This outer layer turns a finned polypropylene core into the 104 mm ball of a three-way valve, 6,000 a year, working in farm chemicals at 8 bar and 50 °C. From the ball's centre, the core reaches a radius of 48.5 mm, with flats 44.5 mm above, 34.5 mm below and 34.5 mm toward its 64 mm side bore, and has gaps of about 3 mm between its fins. A channel for the drive slot, 18.5 mm wide and 1.5 mm off centre, crosses the core's top along the side bore, with its floor at 36.5 mm. Two seats on the side ports' axis touch the sphere between 65 and 76 mm diameter; a stem blade 12 mm thick and 37 mm long, 1.5 mm off centre, reaches down to 40 mm under a collar at 48.5 mm and turns the ball with up to 17 N·m, yet must let it slide toward the shut port, opposite its side bore.

I mould this layer over the core in the same talc-filled polypropylene, so that both shrink alike. It fills the gaps between the fins, which leaves the ball solid, and adds a skin of 3.5 mm, or 3 mm round the drive slot. Sink over the filled gaps, where this layer is thickest, would leak at the seats, so the sphere is moulded with stock and turned to 104 mm. The side opening's edge is rounded to 1.5 mm, as it wipes across the seats.

The top is flat at 48 mm, 0.5 mm under the stem's collar, and the bottom at 38 mm, where the seats' band ends. The drive slot is 12.5 mm wide with its floor at 39.5 mm, above that band. It runs parallel to the side opening and out at both ends, so the ball can slide along the blade onto the shut seat. The blade engages 8 mm deep; 17 N·m presses its ends on the slot with about 11 MPa. Being 1.5 mm off centre, the slot takes the blade one way round only.

The model, in CadQuery:

```python
"""Ball. The second shot fills between the fins, so that the ball is solid, and forms the sphere."""

import math

import cadquery as cq

DRAFT = 0.6
SLOPE = math.tan(math.radians(DRAFT))
BORE_R = 32  # each port narrows to the ball's bore
BALL_R, BALL_TOP, BALL_BOTTOM, BALL_BACK, MOUTH_EDGE_R = 52, 48, 38, 9, 1.5
BALL_SKIN, BALL_TUBE, FIN_GAPS, FIN_GAP, FIN_PITCH, CORE_GATE = 3.5, 4, 10, 3, 6.4, 3
CORE_FACE = BALL_BOTTOM - BALL_SKIN
SLOT_FLOOR, SLOT_PLAY = 39.5, 0.25
BLADE = 12
BLADE_OFFSET = 1.5  # off centre, so that the ball goes in one way only


def post(radius, length, narrow_top=False):
    """A drafted round post or core pin, with its top at the origin; radius is that of its narrow end."""
    radii = [radius, radius + SLOPE * length][::-1 if narrow_top else 1]
    return cq.Workplane(obj=cq.Solid.makeCone(*radii, length, pnt=cq.Vector(0, 0, -length)))


def side_bore():
    """The ball's side opening: its edge is rounded to spare the seats, and it runs on to hollow the back."""
    edge_r = BORE_R + MOUTH_EDGE_R
    edge_x = math.sqrt((BALL_R - MOUTH_EDGE_R)**2 - edge_r**2)
    edge_angle = math.atan2(edge_r, edge_x)
    blend_x, blend_y = BALL_R * math.cos(edge_angle), BALL_R * math.sin(edge_angle)
    edge_mid = (edge_angle - math.pi / 2) / 2

    hollow_r = BALL_R - BALL_BACK
    back_r = BORE_R - SLOPE * 2 * edge_x
    back = (-math.sqrt(hollow_r**2 - back_r**2), back_r)
    back_mid = (math.pi + math.atan2(back[1], back[0])) / 2

    return (
        cq.Workplane("XY")
        .moveTo(-hollow_r, 0)
        .threePointArc((hollow_r * math.cos(back_mid), hollow_r * math.sin(back_mid)), back)
        .lineTo(edge_x, BORE_R)
        .threePointArc(
            (edge_x + MOUTH_EDGE_R * math.cos(edge_mid), edge_r + MOUTH_EDGE_R * math.sin(edge_mid)),
            (blend_x, blend_y),
        )
        .lineTo(blend_x, blend_y + 3)
        .lineTo(2 * BALL_R, blend_y + 4)
        .lineTo(2 * BALL_R, 0)
        .close()
        .revolve(360, (0, 0, 0), (1, 0, 0))
    )


def ball_slot(wall=0):
    """Lies along the side opening, so that the ball floats onto the shut port's seat."""
    return (
        cq.Workplane("XY", origin=(0, BLADE_OFFSET, SLOT_FLOOR - wall))
        .rect(2 * BALL_R, BLADE + 2 * SLOT_PLAY + 2 * wall)
        .extrude(BALL_R, taper=-DRAFT)
    )


def ball_blank(stock=0):
    """The bored sphere, with stock on its outside."""
    between_flats = cq.Workplane("XY", origin=(0, 0, -BALL_BOTTOM - stock)).box(
        3 * BALL_R, 3 * BALL_R, BALL_TOP + BALL_BOTTOM + 2 * stock, centered=(True, True, False)
    )
    return (
        cq.Workplane("XY")
        .sphere(BALL_R + stock)
        .intersect(between_flats)
        .cut(post(BORE_R - 0.8, BALL_R, narrow_top=True))
        .cut(side_bore())
    )


def make_ball_core():
    """The first shot: the L passage as a finned tube."""
    tube_r = BORE_R + BALL_TUBE
    beyond_face = cq.Workplane("YZ", origin=(CORE_FACE, 0, 0)).rect(3 * BALL_R, 3 * BALL_R).extrude(BALL_R)
    tube = cq.Workplane("XY").cylinder(2 * BALL_R, tube_r).rotate((0, 0, 0), (0, 1, 0), 90)
    gaps = (
        cq.Workplane("XY")
        .rarray(FIN_PITCH, 1, FIN_GAPS, 1)
        .rect(FIN_GAP, 2 * BALL_R)
        .extrude(BALL_R, taper=-DRAFT)
        .mirror("XY", union=True)
        .cut(tube)
        .cut(post(tube_r - 0.8, BALL_R))
    )
    return ball_blank(-BALL_SKIN).cut(beyond_face).cut(gaps).cut(ball_slot(BALL_SKIN - 0.5))


def ball_insert():
    """The core as it is loaded for the second shot, with the stub of its gate."""
    stub = cq.Workplane("XY", origin=(BALL_SKIN - BALL_R, 0, 0)).box(0.6, CORE_GATE + 0.4, CORE_GATE + 0.4)
    return make_ball_core().union(stub)


result = ball_blank().cut(ball_slot()).cut(ball_insert())
```
